Inside a robot's forearm a long thin drive shaft runs within a hollow one. It needs support halfway along, or it will whirl.

- Inner shaft: 12 mm, solid, hardened and ground steel, up to 4,140 rpm. Its leading end tapers to 11 mm over the last 3 mm.
- Its end bearings are 698 mm apart.
- Hollow shaft: steel, 15 mm bore, turning at up to 3,150 rpm in either direction, for about 51 turns at most before it must turn back. A 3 mm hole through its wall, at the middle, lets retaining compound in.
- The support belongs at the middle, about 350 mm from either end, and stays with the hollow shaft.
- The inner shaft is pushed in from one end, blind, and must find its way through.
- The space between the shafts is packed with grease. It cannot be reached again without stripping the forearm.
- Quantity: 100 a year.

Between its end bearings alone, a 12 mm steel shaft whirls at about 3,000 rpm, below its working speed. A support in the middle halves the span and raises that fourfold, to about 12,000 rpm.

Only 1.5 mm of radius is free between the shafts. A bare needle cage would fit, but it needs a hardened and ground track, which is hard to make 350 mm deep in a 15 mm bore. A plain bush in phosphor bronze needs none, and runs well on hardened steel in grease. When the shafts turn against each other they pass at 7,290 rpm and rub at 4.6 m/s, about twice what greased bronze is usually allowed. The bush carries only some 4 N of shaft, and such a run ends within a second, so heat has little time to build; steady running at that speed would need oil. I turn it from bar.

The bore is 12.06 mm, which leaves a thin film and still holds the shaft close. The outside is 14.85 mm. It slips down the 15 mm bore without scraping, and the gap takes retaining compound. That gap is 0.075 mm a side, against 0.03 mm round the inner shaft, so a bush left loose could set off centre or askew and bind. A close mandrel, centred at both ends of the hollow shaft, must hold it in line while the compound is injected and cures. The length of 20 mm gives bearing surface and enough area to bond. The bore has a 1.1 mm chamfer at each end, to lead the shaft in blind. A shaft that lies on the floor of the hollow shaft is 1.5 mm off centre. With the shaft's tapered end, a 0.7 mm chamfer would catch it only up to 1.23 mm off, and the shaft would butt on the bush; 1.1 mm catches 1.63 mm. The chamfers on the outer edges are only 0.2 mm, to leave a face of about 0.1 mm between them and those in the bore.

The model, in CadQuery:

```python
"""Shaft bush."""

import cadquery as cq

SHAFT_BUSH = (12.06, 14.85, 20)  # halves the inner shaft's span: it whirls at 12,000 rpm and runs at 4,140


def sleeve(outer, bore, start, end, edge=0):
    """The profile of a disc or tube, with its outer edges broken."""
    r = outer / 2
    return [(bore / 2, start), (r - edge, start), (r, start + edge), (r, end - edge), (r - edge, end), (bore / 2, end)]


SHAFT_BUSH_PROFILE = [*sleeve(SHAFT_BUSH[1], SHAFT_BUSH[0] + 2.2, 0, SHAFT_BUSH[2], 0.2), (SHAFT_BUSH[0] / 2, SHAFT_BUSH[2] - 1.1), (SHAFT_BUSH[0] / 2, 1.1)]  # its chamfers catch a shaft that lies on the hollow shaft's floor

result = cq.Workplane("XZ").polyline(SHAFT_BUSH_PROFILE).close().revolve(360, (0, 0, 0), (0, 1, 0))
```
